In a palletizing cell, a photo-eye looks under a cross tube to see whether a pallet has arrived. We need the piece that holds the eye.
- The tube is stainless, 100 mm wide, with its flat underside 80 mm above the floor.
- The eye has an M18 x 1 thread, 14 mm long, and a nut 24 mm across flats and 4 mm thick. Its axis is level and 55 mm above the floor, where it meets the pallet's middle block.
- Keep at least 20 mm off the floor for the mop.
- It may get a knock of 100 N at the eye, along the eye's axis.
- Wet floor, daily cleaning.
- Two in each cell, 200 a year.

The eye's axis is 25 mm below the tube, so a small flat plate welded by its upper edge reaches it without a bend. I make it 50 mm high with the hole in the middle. It then ends 30 mm above the floor, and the welder can't put it on upside down.

It is 304 like the tube, laser-cut from 3.04 mm sheet. At the weld, a 100 N knock gives 100 × 25 = 2,500 N mm on about 36 mm of straight edge: 2,500 / (36 × 3.04² / 6) = 45 MPa, well below yield.

The hole is 18.5 mm for the M18 thread. The plate is 40 mm wide, so the nut, 28 mm over its corners, seats fully. Plate and nut together take about 7 of the thread's 14 mm.

The model, in build123d:

```python
"""Eye tab, drawn lying flat: the eye's axis is z, and y points up to the welded edge at y = 25."""

import math
from functools import cache
from build123d import *

CLEAR = {3: 3.4, 4: 4.5, 5: 5.5, 6: 6.6, 8: 9, 10: 11, 12: 13.5, 16: 18}
GA11 = 3.04
WAYS = {"+x": (1, 0, 0), "-x": (-1, 0, 0), "+y": (0, 1, 0), "-y": (0, -1, 0), "+z": (0, 0, 1), "-z": (0, 0, -1)}


def spot(way, x=0, y=0, z=0):
    """A place on a face that looks that way."""
    return Plane((x, y, z), x_dir=(0, 1, 0) if way[1] == "x" else (1, 0, 0), z_dir=WAYS[way]).location


HERE = Location()


def placed(axis, u, v, w):
    return {"x": Vector(w, u, v), "y": Vector(u, w, v), "z": Vector(u, v, w)}[axis]


def outline(circles, inset=0, axis="z", level=0):
    """Straights and arcs round the circles, drawn in by inset, square to the axis."""
    rounds = [(complex(u, v), r - inset) for u, v, r in circles]
    if len(rounds) == 1:
        return Wire.make_circle(rounds[0][1], Plane(placed(axis, *circles[0][:2], level), x_dir=placed(axis, 1, 0, 0), z_dir=WAYS["+" + axis]))
    normals = []
    for (a, ra), (b, rb) in zip(rounds, rounds[1:] + rounds[:1]):
        sine = (ra - rb) / abs(b - a)
        normals.append((b - a) / abs(b - a) * complex(sine, -math.sqrt(1 - sine * sine)))
    edges, at = [], lambda p: placed(axis, p.real, p.imag, level)
    for k, (c, r) in enumerate(rounds):
        before, after, (c2, r2) = normals[k - 1], normals[k], rounds[(k + 1) % len(rounds)]
        turn = math.atan2((after / before).imag, (after / before).real) % math.tau - (math.tau if circles[k][2] < 0 else 0)
        middle = before * complex(math.cos(turn / 2), math.sin(turn / 2))
        edges += [Edge.make_three_point_arc(at(c + r * before), at(c + r * middle), at(c + r * after)),
            Edge.make_line(at(c + r * after), at(c2 + r2 * after))]
    return Wire(edges)


def rect(u0, u1, v0, v1, r):
    return [(u0 + r, v0 + r, r), (u1 - r, v0 + r, r), (u1 - r, v1 - r, r), (u0 + r, v1 - r, r)]


def section(points):
    """Half a section through the z axis, from (diameter, z)."""
    return Face(Wire.make_polygon([(d / 2, 0, z) for d, z in points]))


def spun(points, at=HERE):
    return at * Solid.revolve(section(points), 360, Axis.Z)


def rod(d, z0, z1, at=HERE, bore=0):
    return spun([(bore, z0), (d, z0), (d, z1), (bore, z1)], at)


def cut(tool, spots=(HERE,)):
    add([s * tool for s in spots], mode=Mode.SUBTRACT)


def holes(spots, d, depth):
    """Plain holes of a bought part or a sheet."""
    cut(rod(d, -depth, 0.01), spots)


def sheet(circles, thickness):
    extrude(Face(outline(circles)), amount=thickness, dir=(0, 0, 1))


def pierce(spots, d, thickness):
    holes([Pos(s.position.X, s.position.Y, thickness) for s in spots], d, thickness)


FRAME_LOW = 80
BAY_X = 955
BAY_BACK = 290
PALLET_EYES = [spot("+y", s * BAY_X, BAY_BACK - 25, 55) for s in (-1, 1)]


def plain_plate(long, wide, thickness, corner=5, spots=(), d=CLEAR[8]):
    with BuildPart() as part:
        sheet(rect(-long / 2, long / 2, -wide / 2, wide / 2, corner), thickness)
        if spots:
            pierce(spots, d, thickness)
    return part.part


@cache
def make_eye_tab():
    return plain_plate(40, 2 * (FRAME_LOW - PALLET_EYES[0].position.Z), GA11, 2, [HERE], 18.5)


result = make_eye_tab()
```
